- The spring between a copper socket and the pin that plugs into it; it passes 30 A.
- Pin: 4 ±0.1 mm across. Its tip ends 8.0 mm behind the datum, which is the inner face of the socket's turned-in rim.
- Socket: 4.6 mm bore. The rim's hole is 4.2 mm, and dimples 0.15 mm high begin 8.05 mm behind the datum.
- Its share of the plugging force is at most 20 N.
- It must keep its force for decades with the metal at up to 105 °C.
- Cable to pin may take 0.5 mΩ in all, most of it kept for the crimp and the touching faces.
- 2,000,000 a year.

Many light springs serve better here than a few strong ones: more points share the current. The band is stamped from 0.15 mm beryllium copper, which keeps its force when warm, then curled and tinned.

Two rings, 1 mm long and joined by a bar, sit between rim and dimples with 0.05 mm of play. Fourteen leaves, 0.65 mm wide, start at the front ring, so the pin never meets a free end. They bow in to a 3.75 mm bore, 4.2 mm behind the rim and well within the pin's reach.

A 4 mm pin lifts each leaf by 0.125 mm. As a beam fixed at the ring and resting 5.6 mm behind it, a leaf presses with about 1.7 N. All 14 give 24 N, or roughly 10 N of plugging force.

The free ends stop 0.2 mm before the rear ring, 6.8 mm behind the rim. A leaf grows by up to 0.03 mm as it flattens, so a gap of 0.05 mm would do in use, but it can't be punched: in the flat blank it would be under 0.03 mm wide, in 0.15 mm strip. The 0.2 mm gap is still over 0.17 mm wide there. The leaves rest on the wall at 6.6 mm, so the wider gap costs no force. On a 4.1 mm pin the stress comes close to yield, so wear and set need a test.

The part in FreeCAD (millimetres):

```python
"""Contact band. Two rings, open toward +Y and joined by a bar; the leaves bow inward from the front ring and rest their ends on the socket's wall."""

import FreeCAD as App
import Part
from FreeCAD import Vector
from math import cos, radians, sin, tan

SOCKET_T = 0.35
TUBE_R = 2.65
TUBE_BORE_R = TUBE_R - SOCKET_T
BAND_L, BAND_T, BAND_RING, LEAF_END = 8, 0.15, 1, 6.8  # the gap behind the leaves stays wider than the strip is thick in the flat blank, to be punched
BAND_SIDES, LEAF_W = 16, 0.65  # one side is open, the opposite one is a bar between the rings, the others are leaves
BOW_FROM, WAIST_Z, BOW_TO, WAIST_R, WAIST_BEND_R = 1.2, 4.2, 6.6, 1.85, 5
LEAF_STEP, LEAF_PLACES = 360 / BAND_SIDES, [way * n for n in range(1, BAND_SIDES // 2) for way in (1, -1)]
BAND_BEND_R = TUBE_BORE_R - BAND_T - LEAF_W / 2 / sin(radians(LEAF_STEP / 2))
BAND_IN = BAND_BEND_R + LEAF_W / 2 / tan(radians(LEAF_STEP / 2))

core_r = LEAF_W / 2 / sin(radians(LEAF_STEP / 2))
angles = [radians((n + 0.5) * LEAF_STEP) for n in range(BAND_SIDES)]
corners = [Vector(core_r * cos(a), core_r * sin(a), 0) for a in angles]
core = Part.Face(Part.makePolygon(corners + corners[:1]))
ring = core.makeOffset2D(BAND_BEND_R + BAND_T).extrude(Vector(0, 0, BAND_RING))
ring = ring.cut(core.makeOffset2D(BAND_BEND_R).extrude(Vector(0, 0, BAND_RING)))
open_w = LEAF_W + 2 * (BAND_BEND_R + BAND_T / 2) * sin(radians(LEAF_STEP))
ring = ring.cut(Part.makeBox(open_w, TUBE_R, BAND_RING, Vector(-open_w / 2, 0, 0)))

bar = Part.makeBox(LEAF_W, BAND_T, BAND_L, Vector(-LEAF_W / 2, -BAND_IN - BAND_T, 0))

inside = [(BAND_IN, BAND_RING), (BAND_IN, BOW_FROM), (WAIST_R, WAIST_Z), (BAND_IN, BOW_TO), (BAND_IN, LEAF_END)]
section = [Vector(r, -LEAF_W / 2, z) for r, z in inside[::-1] + [(r + BAND_T, z) for r, z in inside]]
leaf = Part.Face(Part.makePolygon(section + section[:1])).extrude(Vector(0, LEAF_W, 0))
leaf = leaf.makeFillet(WAIST_BEND_R, [e for e in leaf.Edges if abs(e.CenterOfMass.z - WAIST_Z) < 1e-4])
leaves = [leaf.rotated(Vector(0, 0, 0), Vector(0, 0, 1), n * LEAF_STEP - 90) for n in LEAF_PLACES]

band = ring.multiFuse([ring.translated(Vector(0, 0, BAND_L - BAND_RING)), bar] + leaves).removeSplitter()

result = band
Part.show(result)
```
